This link of a 7 kg welding robot carries the elbow on the shoulder, with 445 mm between their parallel axes; 800 are needed a year. Measured from the middle plane y = 0, the shoulder reducer's output face lies at y = +76 (97 across, 60 bore for a centring plug, 16 M6 on 80, a 6 mm dowel 40 ahead of the axis) and the elbow's at y = +66 (76 across, 46 bore, 16 M4 on 62, dowel 31 ahead), while opposite them two bearing stubs, 95 across with 112 flanges and six M4 on 104, seat at y = −86 and −76. The housings between are 150 and 130 wide at their round joint faces, but at most 110 where they reach farthest toward the link's middle, and need free radii of 150 and 140 mm there; peak torques are 400 and 160 N m, and the wiring, which passes through both stubs, must stay reachable yet shielded from spatter.

Each housing has a joint face on both sides, so the link forks at both ends and closes to a box between. I cast it in A356 sand moulds, with a core inside and one in each fork, because 800 a year won't carry a die. Both sides stay open for wiring and milling, and end in flat rims at y = ±89 for bolted covers.

The cheeks are 5 mm thick and grow to 10 mm at the reducers and 8 mm at the stubs. Only the drive-side cheek takes the torque: where it is narrowest, about 123 mm deep, 400,000 / (5 × 123² / 6) = 32 MPa, modest for this alloy. The forks leave 3 mm beside each housing.

Twenty lugs take the covers' M4 screws. Thirteen are cored to 9 mm stems under 13 mm heads, since the thin walls can't feed thick lugs as they freeze. The other seven stay smooth beside the harness.

The model, in CadQuery:

```python
"""Lower arm."""

import math
import cadquery as cq

FAR = 700


def polar(r, angle):
    return r * math.cos(math.radians(angle)), r * math.sin(math.radians(angle))


def ring(pcd, count, start=0):
    return [polar(pcd / 2, start + 360 * k / count) for k in range(count)]


def pairs(pcd, *angles):
    return [polar(pcd / 2, side * angle) for angle in angles for side in (1, -1)]


ARM_L = 445
DRAFT = 1.5
SPANS = 18
STOCK = 2
WALL = 5
THIN_WALL = 4.5
ARM_ENDS = (73, 73)
ARM_ROWS = [(-73, -73, 73, 114, 7), (35, -79, 65, 114, 7), (75, -88, 46, 113, 7), (125, -96, 33, 110, 7), (215, -101, 27, 106, 7),
            (305, -96, 31, 107, 7), (365, -87, 44, 110, 7), (410, -78, 64, 111, 7), (518, -73, 73, 111, 7)]
PITCH = {4: 0.7}
CLEAR = {4: 4.5, 6: 6.6}
ARM_SEAL = (95, 115, 7)
MARK_W = 3  # two notches line up across each joint at its zero, where the encoder's turn count is set
ALIGN = 0.1  # play of a support bearing's carrier, which finds the reducer's axis before its screws are tightened
LEAD = 0.4  # depth of a seat's lead-in
SHOULDER_GEAR = {"out_d": 97, "out_spots": pairs(80, *range(20, 180, 20)), "out_m": 6, "eye": 60}
ELBOW_GEAR = {"out_d": 76, "out_spots": pairs(62, *range(20, 180, 20)), "out_m": 4, "eye": 46}
SHOULDER_DOWEL = {"spots": ring(80, 1), "d": 6}
ELBOW_DOWEL = {"spots": ring(62, 1), "d": 6}
SHOULDER = {"gear": SHOULDER_GEAR, "half": 75, "fork": 152, "arm_z": 0, "dowel": SHOULDER_DOWEL}
KNUCKLE = {"gear": ELBOW_GEAR, "half": 65, "fork": 143, "arm_z": ARM_L, "dowel": ELBOW_DOWEL}
CHEEK_T = 10
CHEEK_GAP = 3
FORK_BLEND = 20
STUB_SPOTS = ring(104, 6)
STUB_BORE = ARM_SEAL[0] + ALIGN
STUB_FLANGE = 112
ARM_RIM, WEB_Y, WEB_WINDOW = 89, 66, (-58, 228, 48, 70)
ARM_SCREWS = [(0, -62, 270), (41, 60, 25), (18, 160, 5), (18, 285, -5), (41, 385, -25), (0, 507, 90),
              (-71.5, 385, 170), (-85.5, 285, 175), (-86.5, 160, 185), (-72.5, 60, 190)]  # x, z, and the way out of the rim
ARM_LUG_W, ARM_LUG_STEM, ARM_LUG_HEAD = 13, 9, 3  # under the gasket's land their lugs are cored to a stem that the walls can feed
SOLID_LUGS = ARM_SCREWS[2:9]  # but the cable side's tall ones stay smooth for the harness, and are chilled
CORED_LUGS = {1: ARM_SCREWS, -1: [spot for spot in ARM_SCREWS if spot not in SOLID_LUGS]}  # drive side, cable side
CLIP_Y = 76
CLIP_SPOTS = [(-18, 203), (-18, 253)]
ARM_EARTH = (-24, 228)  # the lower arm has no motor to earth it
WEB_BOSSES = [*CLIP_SPOTS, ARM_EARTH]
MARKS = [(SHOULDER, 210, 11.5), (KNUCKLE, 120, 17.5)]  # pivot, the way out of the rim, and depth


def cheek_y(pivot):
    return pivot["half"] + 1 + CHEEK_T


def section(z, x0, x1, half, n, slope):
    """The outline across Z at z: x0 to x1 deep, half to each side of the parting. n: 2 an ellipse, 6 nearly square. Both sides lean in by slope, the draft."""
    x, deep, edges = (x0 + x1) / 2, (x1 - x0) / 2, []
    lean = min(slope * half, 0.6 * deep)
    turns = [k * math.pi / 400 for k in range(401)]
    rise = [math.sin(t) ** (2 / n) if 0 < k < 400 else 0 for k, t in enumerate(turns)]
    for high in (half, -half):
        fine = [cq.Vector(x + (deep - lean * r) * math.copysign(abs(math.cos(t)) ** (2 / n), math.cos(t)), high * r, z) for t, r in zip(turns, rise)]
        run = [0]
        for a, b in zip(fine, fine[1:]):
            run.append(run[-1] + (b - a).Length)
        points, i = [fine[0]], 0
        for k in range(1, SPANS):
            s = run[-1] * k / SPANS
            while run[i + 1] <= s:
                i += 1
            points.append(fine[i] + (fine[i + 1] - fine[i]) * ((s - run[i]) / (run[i + 1] - run[i])))
        points.append(fine[-1])
        ways = [cq.Vector(-lean, way * high, 0).normalized() * (run[-1] / SPANS) for way in (1, -1)]
        edges.append(cq.Edge.makeSpline(points, tangents=ways, parameters=list(range(SPANS + 1)), scale=False))
    return cq.Wire.assembleEdges(edges)


def rounded(row, depth):
    """Rows that close an end over depth, as a barrel about the joint's axis."""
    z, x0, x1, half, n = row
    x = (x0 + x1) / 2
    return [(z + depth * (1 - math.sqrt(1 - f * f)), x + (x0 - x) * f, x + (x1 - x) * f, half * (1 - 1.3 * (1 - f) ** 4), n)
            for f in (0.12, 0.2, 0.3, 0.4, 0.5, 0.6, 0.7, 0.8, 0.87, 0.93, 0.97, 0.99, 1)]


def even(rows):
    """Rows at even steps, on curves that pass through the given ones and never overshoot them."""
    steps = [math.hypot(b[0] - a[0], max(abs(v - u) for u, v in zip(a[1:4], b[1:4]))) for a, b in zip(rows, rows[1:])]
    rates = [[(v - u) / h for u, v in zip(a, b)] for a, b, h in zip(rows, rows[1:], steps)]
    slopes = [rates[0], *([2 * p * q / (p + q) if p * q > 0 else 0 for p, q in zip(a, b)] for a, b in zip(rates, rates[1:])), rates[-1]]
    out, count = [], min(max(round(sum(steps) / 13), 20), 48)
    for i in range(count):
        s, k = i * sum(steps) / (count - 1), 0
        while k < len(steps) - 1 and s > steps[k]:
            s, k = s - steps[k], k + 1
        t, h = s / steps[k], steps[k]
        out.append([(1 + 2 * t) * (1 - t) ** 2 * a + t * (1 - t) ** 2 * h * p + t * t * (3 - 2 * t) * b + t * t * (t - 1) * h * q
                    for a, b, p, q in zip(rows[k], rows[k + 1], slopes[k], slopes[k + 1])])
    return out


def neighbours(rows):
    return [(rows[max(k - 1, 0)], rows[min(k + 1, len(rows) - 1)]) for k in range(len(rows))]


def arm_skin(wall=0):
    """A smooth solid through the arm's rows. With wall: the room inside."""
    rows = ARM_ROWS
    if wall:
        rows = [(r[0], *(r[i] + way * wall * math.hypot(1, (b[i] - a[i]) / (b[0] - a[0])) for i, way in ((1, 1), (2, -1), (3, -1))), r[4])
                for r, (a, b) in zip(rows, neighbours(rows))]
    for way, depth in zip((1, -1), ARM_ENDS):
        first, *rest = rows[::way]
        first = (first[0] + way * wall, *first[1:])
        rows = (rounded(first, way * (depth - wall)) + rest)[::way]
    rows = even(rows)
    steep = [min(math.hypot(1, max(abs(b[1] - a[1]), abs(b[2] - a[2])) / (b[0] - a[0])), 4) for a, b in neighbours(rows)]
    loft = cq.Solid.makeLoft([section(*r, math.tan(math.radians(DRAFT)) * s) for r, s in zip(rows, steep)])
    return cq.Workplane(obj=loft)


def rod(x, z, d, y0, y1):
    """A round bar along Y."""
    return cq.Workplane("XZ", origin=(x, y0, z)).circle(d / 2).extrude(y0 - y1)


def pad(x, z, way, w, h, r, y0, y1):
    """The same for a rectangle with round corners, its width turned to way."""
    u, v = polar(1, way)
    outline = cq.Sketch().rect(w, h).vertices().fillet(r)
    return cq.Workplane(cq.Plane((x, y0, z), (u, 0, v), (0, -1, 0))).placeSketch(outline).extrude(y0 - y1)


def lugs(screws, d, y0, y1):
    """Round-ended ribs from each cover screw out through the rim."""
    out = []
    for x, z, way in screws:
        u, v = polar(d, way)
        out.append(pad(x + u, z + v, way, 3 * d, d, d / 2 - 0.2, y0, y1))
    return out


def fork_gap(pivot, wall=0):
    """The room between the lower arm's cheeks, in which a housing turns."""
    y = pivot["half"] + CHEEK_GAP + wall
    gap = rod(0, pivot["arm_z"], 2 * (pivot["fork"] + wall), y, -y).edges("%CIRCLE").fillet(FORK_BLEND + wall)
    if not wall:
        gap = gap.cut(rod(0, pivot["arm_z"], pivot["gear"]["out_d"] - 4, pivot["half"] + 1, FAR))
    return gap


def arm_room():
    x, z, w, h = WEB_WINDOW
    room = arm_skin(WALL)
    web = (  # webs close the box between the forks
        cq.Workplane("XZ", origin=(x, -WEB_Y, z))
        .rect(200, 300)
        .extrude(THIN_WALL)
        .cut(pad(x, z, 0, w, h, 20, 0, -ARM_RIM))
    )
    for pivot in (SHOULDER, KNUCKLE):
        room = room.cut(fork_gap(pivot, WALL))
        web = web.cut(rod(0, pivot["arm_z"], 2 * (pivot["fork"] - 15), 0, -ARM_RIM))
    room = room.cut(web).cut(web.mirror("XZ"))

    bosses = lugs(SOLID_LUGS, ARM_LUG_W, -WEB_Y - 1, -ARM_RIM - STOCK)
    for side, spots in CORED_LUGS.items():
        for d, y in ((ARM_LUG_STEM, WEB_Y + 1), (ARM_LUG_W, ARM_RIM - ARM_LUG_HEAD)):
            bosses += lugs(spots, d, side * y, side * (ARM_RIM + STOCK))
    for pivot in (SHOULDER, KNUCKLE):
        bosses.append(rod(0, pivot["arm_z"], pivot["gear"]["out_d"], 0, cheek_y(pivot)))
        bosses.append(rod(0, pivot["arm_z"], STUB_FLANGE + 0.6, 0, -cheek_y(pivot) - STOCK))
    bosses += [rod(*spot, 14, -WEB_Y - 1, -CLIP_Y) for spot in WEB_BOSSES]
    return cq.Workplane(obj=room.val().cut(*(boss.val() for boss in bosses)).clean())


def face(y, z=0):
    """A workplane at y that looks out of the arm, with x forward."""
    return cq.Workplane(cq.Plane((0, y, z), (1, 0, 0), (0, math.copysign(1, y), 0)))


arm = (
    arm_skin()
    .intersect(cq.Workplane().box(2 * FAR, 2 * ARM_RIM, 2 * FAR))
    .cut(fork_gap(SHOULDER))
    .cut(fork_gap(KNUCKLE))
    .cut(arm_room())
)

# cover screws, drilled deeper than their thread
for side in (1, -1):
    arm = (
        arm.copyWorkplane(face(side * ARM_RIM))
        .pushPoints([(x, -side * z) for x, z, _ in ARM_SCREWS])
        .cboreHole(4 - PITCH[4], 4, 10, 10 + 3 * PITCH[4])
    )

# clip screws
arm = arm.copyWorkplane(face(-CLIP_Y)).pushPoints(WEB_BOSSES).hole(4, 12)

for pivot in (SHOULDER, KNUCKLE):
    gear, dowel, y = pivot["gear"], pivot["dowel"], cheek_y(pivot)
    through = CHEEK_T + STOCK + 1
    output = face(y, pivot["arm_z"])
    stub = face(-y, pivot["arm_z"])
    # plug seat, output screws and dowel
    arm = arm.copyWorkplane(output).pushPoints([(0, 0)]).cskHole(gear["eye"], gear["eye"] + 2 * LEAD, 90, through)
    arm = arm.copyWorkplane(output).pushPoints(gear["out_spots"]).hole(CLEAR[gear["out_m"]], through)
    arm = arm.copyWorkplane(output).pushPoints(dowel["spots"]).cskHole(dowel["d"], dowel["d"] + 2 * LEAD, 90, through)
    # stub face, seat and screws
    arm = arm.copyWorkplane(face(-ARM_RIM, pivot["arm_z"])).pushPoints([(0, 0)]).hole(STUB_FLANGE + 1, ARM_RIM - y)
    arm = arm.copyWorkplane(stub).pushPoints([(0, 0)]).cskHole(STUB_BORE, STUB_BORE + 2 * LEAD, 90, CHEEK_T)
    arm = arm.copyWorkplane(stub).pushPoints(STUB_SPOTS).hole(4, CHEEK_T)

# notches that run out through the rim
for pivot, way, depth in MARKS:
    x, z = polar(70.3 + 5 / 2, way)
    arm = arm.cut(pad(x, pivot["arm_z"] + z, way, 5 + MARK_W, MARK_W, MARK_W / 2 - 0.01, ARM_RIM + 0.5, ARM_RIM - depth))

result = arm
```
